A drone's belly shell comes off for loading, and its upper corners are rounded to R35. The opening it fits into is square, so the front port corner needs a small filler that carries the fuselage skin round the curve.

Take the opening's inner corner as zero, y aft and z up. A plywood frame's aft face lies at y 0 and a plywood sill's underside at z 0; the filler is held by these two, whose edges lie 1.2 mm inside the outer surface. The outer skin stands 175 mm from the centre plane at z 0, leans in 1.5 degrees below that, and widens slightly aft.

The fitted shell's edge lies 0.9 mm behind the frame and 2.2 mm under the sill. It is pushed up 2 mm to unlatch and must not touch. The filler sees rain, a 0.8 kPa airstream and an occasional knock from the shell. 30 a year.

The piece is a curved triangle whose outer face has to continue a skin that bends both ways. Printing it in PA12 gives that face directly, and paint finishes it.

Its lower edge follows an R35 arc drawn to touch the frame's and the sill's planes, so the gap to the shell changes smoothly along it.

Carried to its full 35 mm, each leg would thin to nothing and break at the first knock. I cut both legs at 25 mm, where the arc still leaves 1.5 mm of material. The gap to the shell steps by that 1.5 mm at each end.

The wall is 3 mm thick behind the skin line. That gives a glue face 1.8 mm wide and 25 mm long against the frame, and another against the sill. The two faces stand at right angles, so they also locate the piece fore and aft and in height while the glue sets. Neither stops it from sliding in or out, so tape across the outer skin has to hold it flush.

The part in CadQuery (millimetres):

```python
"""Port front corner. Carries the fuselage's skin round a corner of the cargo shell.
Drawn in the aircraft's place: x to port from the centre plane, y aft, z up. The opening's inner corner, the brief's zero, lies at y -305.5, z 450."""

import math
import cadquery as cq

DRAFT = 1.5  # the skin leans in from the waist and from the centre plane
WAIST = 450  # the joint between the back and the cargo shell
NOSE_Y, BAY_FRONT, CONE_Y, TAIL_Y = -880, -310, 1200, 1550
NOSE_Z, NOSE_R, TAIL_Z, TAIL_R = 300, 80, 545, 37
HULL = [  # y, half width, keel, crown, widest line, fullness above and below it
    (NOSE_Y, NOSE_R, NOSE_Z - NOSE_R, NOSE_Z + NOSE_R, NOSE_Z, 2, 2),
    (-760, 118, 203, 448, 335, 2.1, 2.3),
    (-600, 148, 196, 516, 388, 2.15, 2.6),
    (-450, 166, 195, 564, 432, 2.2, 2.8),
    (-330, 174, 196, 589, WAIST, 2.25, 2.9),
    (-100, 179, 198, 610, WAIST, 2.35, 2.9),
    (100, 174, 200, 610, WAIST, 2.4, 2.9),
    (345, 160, 212, 604, WAIST, 2.35, 2.7),
    (500, 144, 245, 600, 456, 2.3, 2.5),
    (700, 120, 308, 597, 472, 2.3, 2.35),
    (900, 96, 375, 595, 492, 2.25, 2.25),
    (1100, 75, 432, 594, 514, 2.15, 2.15),
    (CONE_Y, 65, 455, 593, 524, 2.1, 2.1),
    (1400, 48, 490, 587, 538, 2, 2),
    (TAIL_Y, TAIL_R, TAIL_Z - TAIL_R, TAIL_Z + TAIL_R, TAIL_Z, 2, 2)]
FRAME_T = 9
SILL_FROM = BAY_FRONT + FRAME_T / 2  # the nose shell covers the bay's frame, and ends here
CARGO_CORNER_R = 35
CORNER_T = 3
CORNER_TIP = 25


def between(rows, y):
    """The row at y, on smooth curves that pass through the given rows and never overshoot them."""
    k = min(max(sum(row[0] <= y for row in rows) - 1, 0), len(rows) - 2)
    step = rows[k + 1][0] - rows[k][0]
    t = (y - rows[k][0]) / step

    def slope(i, j):
        rates = [(b[j] - a[j]) / (b[0] - a[0]) for a, b in zip(rows[max(i - 1, 0):i + 1], rows[max(i, 1):i + 2])]
        p, q = rates[0], rates[-1]
        return 2 * p * q / (p + q) if p * q > 0 else 0

    return [(1 - t) ** 2 * ((1 + 2 * t) * rows[k][j] + t * step * slope(k, j)) + t * t * ((3 - 2 * t) * rows[k + 1][j] + (t - 1) * step * slope(k + 1, j)) for j in range(1, len(rows[0]))]


def skin_point(y, angle, inset=0.0):
    """A point of the skin at station y, so many degrees up from the port side, and inset below the surface."""
    if inset:
        lengthwise = skin_point(y + 1, angle) - skin_point(y - 1, angle)
        normal = lengthwise.cross(skin_point(y, angle + 1) - skin_point(y, angle - 1)).normalized()
        return skin_point(y, angle) - cq.Vector(normal.x, 0, normal.z) * (inset / (1 - normal.y ** 2))
    half, keel, crown, widest, upper, lower = between(HULL, y)
    c, s = math.cos(math.radians(angle)), math.sin(math.radians(angle))
    high, power = (crown - widest, upper) if s > 0 else (widest - keel, lower)
    r = (abs(c) ** power + abs(s) ** power) ** (-1 / power)
    x, z, lean = half * r * c, high * r * s, math.tan(math.radians(DRAFT))
    return cq.Vector(x * (1 - lean * abs(z) / half * c * c), y, widest + z * (1 - lean * abs(x) / high * s * s))


def stations(first, last, step=45):
    count = max(math.ceil((last - first) / step), 3)
    return [first + (last - first) * k / count for k in range(count + 1)]


def skin_section(y, inset=0.0):
    points = [skin_point(y, 235 + 10 * k, inset) for k in range(36)]
    edge = cq.Edge.makeSpline(points, periodic=True, parameters=list(range(len(points) + 1)))
    return cq.Wire.assembleEdges([edge])


def hull(first, last, inset=0.0):
    return cq.Workplane(obj=cq.Solid.makeLoft([skin_section(y, inset) for y in stations(first, last)]))


y = SILL_FROM

# the cargo shell's rounded upper corner
cargo_corner = (
    cq.Workplane("YZ")
    .center(y + CARGO_CORNER_R, WAIST - CARGO_CORNER_R)
    .circle(CARGO_CORNER_R)
    .extrude(200)
)

corner = (
    cq.Workplane("YZ")
    .center(y + CORNER_TIP / 2, WAIST - CORNER_TIP / 2)
    .rect(CORNER_TIP, CORNER_TIP)
    .extrude(200)
    .cut(cargo_corner)
    .intersect(hull(y - 40, y + 40))
    .cut(hull(y - 40, y + 40, CORNER_T))
)

result = corner
```
